A 2.6 kg NEMA 34 stepper motor hangs shaft-up beneath a machine's steel deck and drives a belt sideways; this part carries it. With the deck's underside above the motor's axis as datum, the motor's face lies 54 mm down. Its spigot is 73 mm, and its 10 mm flange has four 5.5 mm holes on a 69.6 mm square. A pulley 37 mm across fills the height from 16 to 46 mm down, and the belt leaves it along x. The deck offers four M8 threads at x = ±35, y = ±90 mm. To fit and tighten the belt, the motor must shift at least 5 mm each way along x. Motor torque reaches 2.2 N m, and the belt pulls with about 140 N. The machine is built 200 times a year.

The pulley has to run between motor and deck, so the bracket must drop, pass under the pulley and rise again: a hat section. One blank of 5 mm S235, laser-cut and folded four times, does it without welding, and is zinc-plated. The web's upper face lies 49 mm below the deck, 3 mm under the pulley. The legs stand 114 mm apart inside, and the ends are open along x, where the belt leaves.

Slots 9 mm wide, with 14 mm between their end centres, let the motor shift 7 mm each way on its M8 bolts. The web has a 73.2 mm hole for the spigot and four M5 threads, so the screws go in from below through the motor's flange and need no nuts beside the pulley. The 5 mm sheet gives them one diameter of thread. They are drilled and tapped after folding, so the bends cannot shift them.

The part in build123d (millimetres):

```python
"""Motor bracket. The origin is on the motor's axis, at its face under the web; z points up, and the deck's underside is at z = 54.
BASE_Z and MOTOR_Z are heights above the floor."""

from build123d import *

UP = (0, 0, 1)
RIGHT = (1, 0, 0)
REAR = (0, 1, 0)
SIDES = (-1, 1)
ORIGIN = (0, 0, 0)
ON_FACE = (Align.CENTER, Align.CENTER, Align.MIN)
CLEAR = {3: 3.4, 4: 4.5, 5: 5.5, 6: 6.6, 8: 9, 10: 11, 12: 13}
BASE_Z = 55
BASE_H = 210
UNDER_DECK = BASE_Z + BASE_H
MOTOR_Z = 211
MOTOR_SQUARE = 69.6
MOTOR_SPIGOT = 73
MOTOR_HOLES = [(s * MOTOR_SQUARE / 2, e * MOTOR_SQUARE / 2) for s in SIDES for e in SIDES]
BRACKET_T, BRACKET_L, BRACKET_HALF, BRACKET_FLANGE, TAKE_UP = 5, 110, 62, 42, 14
BRACKET_BOLTS = [(s * 35, e * 90) for s in SIDES for e in SIDES]


def facing(point, way):
    """The place at a point, with its z axis along a way."""
    return Plane(origin=point, x_dir=REAR if abs(way[0]) == 1 else RIGHT, z_dir=way).location


def at_height(places, z):
    return [(x, y, z) for x, y in places]


def outline(corners, plane=Plane.XY):
    """A sketch through corners (u, v), or (u, v, radius) where they are rounded."""
    with BuildSketch() as sketch:
        with BuildLine():
            Polyline(*[c[:2] for c in corners], close=True)
        make_face()
        for u, v, radius in (c for c in corners if len(c) == 3):
            fillet(sketch.vertices().sort_by_distance((u, v, 0))[0], radius)
    return plane * sketch.sketch


def sheet_face(path, offset, t):
    """The corners of a face of a sheet that lies left of a path; bends have an inside radius of t."""
    ways = [(Vector(b) - Vector(a)).normalized() for a, b in zip(path, path[1:])]
    corners = []
    for point, a, b in zip(path, ways[:1] + ways, ways + ways[-1:]):
        corner = Vector(point) + Vector(-a.Y - b.Y, a.X + b.X) * (offset / (1 + a.dot(b)))
        radius = 2 * t - offset if a.cross(b).Z > 0 else t + offset
        corners.append((corner.X, corner.Y) if a is b else (corner.X, corner.Y, radius))
    return corners


def folded(path, t, plane=Plane.XY):
    """The section of a folded sheet that lies left of a path."""
    return outline(sheet_face(path, 0, t) + sheet_face(path, t, t)[::-1], plane)


def bosses(places, way, d, length, mode=Mode.ADD):
    with Locations(*[facing(p, way) for p in places]):
        Cylinder(d / 2, length, align=ON_FACE, mode=mode)


def holes(places, way, d, depth):
    bosses(places, way, d, depth, Mode.SUBTRACT)


y, top = BRACKET_HALF, UNDER_DECK - BRACKET_T - MOTOR_Z
hat = [(-y - BRACKET_FLANGE, top), (-y, top), (-y, 0), (y, 0), (y, top), (y + BRACKET_FLANGE, top)]
with BuildPart() as part:
    extrude(folded(hat, BRACKET_T, Plane.YZ), BRACKET_L / 2, both=True)
    holes([ORIGIN], UP, MOTOR_SPIGOT + 0.2, BRACKET_T)
    holes(at_height(MOTOR_HOLES, 0), UP, 5, BRACKET_T)  # M5
    with BuildSketch(Plane.XY.offset(top)):
        with Locations(*BRACKET_BOLTS):
            SlotCenterToCenter(TAKE_UP, CLEAR[8])  # belt take-up
    extrude(amount=BRACKET_T, mode=Mode.SUBTRACT)

result = part.part
```
